This part links an eccentric pin to the steel plunger of a hand-worked oil pump, so that the plunger gets the pin's 10.3 mm of stroke but not its 1.9 mm of rise and fall. The pin stands out of a steel disc, is 9.96 mm across and has its full diameter from 2.5 to 11.5 mm from the disc's face; the plunger's flat-sided head lies from 2 to 12 mm from that face and has a slot right through it, 14 mm wide along the stroke and 16.5 mm high, with corners of 2 mm radius. The pin turns through 80 degrees, its centre moving from 0.9 mm below to 1 mm above the slot's middle, and pushes with up to 2.2 kN about once a second, in oil; the part must not work its way out of the slot, and 300 are made a year.

A pin running directly in the slot would touch it along a line. A block between them spreads the 2.2 kN over faces: about 23 MPa on the slot's flank (10 x 9.75 mm) and 24 MPa on the pin (10 x 9 mm). Phosphor bronze takes that in oil against steel. The outline is rectangular, so I mill it and ream the 10 mm hole.

The body is 13.9 mm wide for a sliding fit in the 14 mm slot. It is 14 mm high, which leaves 0.25 mm to the slot's end when the pin is at its highest. Square corners would strike the slot's 2 mm radii, so they are chamfered by 2 mm.

A flange 18 mm wide overlaps the slot by 2 mm on each side. It is 1.5 mm thick in the 2 mm gap between plunger and disc, so the block floats there but cannot leave the slot. The hole's mouth on the flange side is chamfered to lead the pin in.

CAD program (OpenSCAD, mm):

```openscad
// Slide block. Turns on the eccentric pin and slides in the plunger's slot; its chamfers clear the slot's round corners.
// z = 0 is the flange's face on the plunger's side, and z points toward the disc; y runs along the stroke.

$fn = 96;

SLIP = 0.1;  // loose sliding clearance
EDGE = 0.5;
BEVEL = 1;
PIN_D = 10;
HEAD_AF = 10;
SLOT_W = 14;
SLOT_R = 2;
BLOCK_H = 14;
BLOCK_FLANGE_W = 18;
BLOCK_FLANGE_T = 1.5;
eps = 0.01;

module block_plan(width, corner) {
    hull() {
        square([BLOCK_H, width - 2 * corner], center = true);
        square([BLOCK_H - 2 * corner, width], center = true);
    }
}

// Pin hole with a chamfered mouth in the flange
module bore() {
    translate([0, 0, -HEAD_AF - eps])
        cylinder(d = PIN_D, h = HEAD_AF + BLOCK_FLANGE_T + 2 * eps);
    translate([0, 0, BLOCK_FLANGE_T - EDGE])
        cylinder(r1 = PIN_D / 2, r2 = PIN_D / 2 + EDGE + eps, h = EDGE + eps);
}

module block() {
    difference() {
        union() {
            linear_extrude(BLOCK_FLANGE_T)
                block_plan(BLOCK_FLANGE_W, BEVEL);
            translate([0, 0, -HEAD_AF])
                linear_extrude(HEAD_AF + eps)
                    block_plan(SLOT_W - SLIP, SLOT_R);
        }
        bore();
    }
}

block();
```
